A turned wooden head needs a nose that shows from across a room. It is glued to a shallow flat on the face, and that flat is our datum: lens-shaped, 15.6 mm high, 7.5 mm wide at its middle, leaning back 6 degrees at the top. Its lower end is 20 mm above the mouth. The foremost part of the figure, its base, lies about 23 mm ahead of the flat, and the nose should stay behind that so that the carton does not press on it.

The only load is a push of 5 N at the tip during painting. Customers paint it, so it should have no sharp edges. 20,000 a year.

A small wedge with one outline and one thickness can be routed from thin pine strip, then tumbled to take off its edges. No turning or carving is needed.

It is 6.5 mm thick, a little less than the flat's middle, and 16.5 mm high, so it covers nearly the whole flat. The back is straight for glue. The wedge juts out 10.5 mm near its lower end, less than half the room available, and a 4 mm radius rounds the hump of the ridge.

A push of 5 N at the tip gives 5 × 10.5 = 53 N·mm on a glue face of about 85 mm², which needs no dowel.

CAD program (CadQuery, mm):

```python
"""Nose."""

import cadquery as cq

NOSE_T = 6.5
NOSE_OUTLINE = [(0, 0, 0), (0, 16.5, 0), (-9.5, 10, 4), (-10.5, 1.5, 0)]  # back, up, corner radius

nose = (
    cq.Workplane("XY")
    .workplane(offset=-NOSE_T / 2)
    .polyline([corner[:2] for corner in NOSE_OUTLINE])
    .close()
    .extrude(NOSE_T)
)
for x, y, radius in NOSE_OUTLINE:
    if radius:
        nose = nose.edges("|Z").edges(cq.selectors.NearestToPointSelector((x, y, 0))).fillet(radius)

result = nose
```
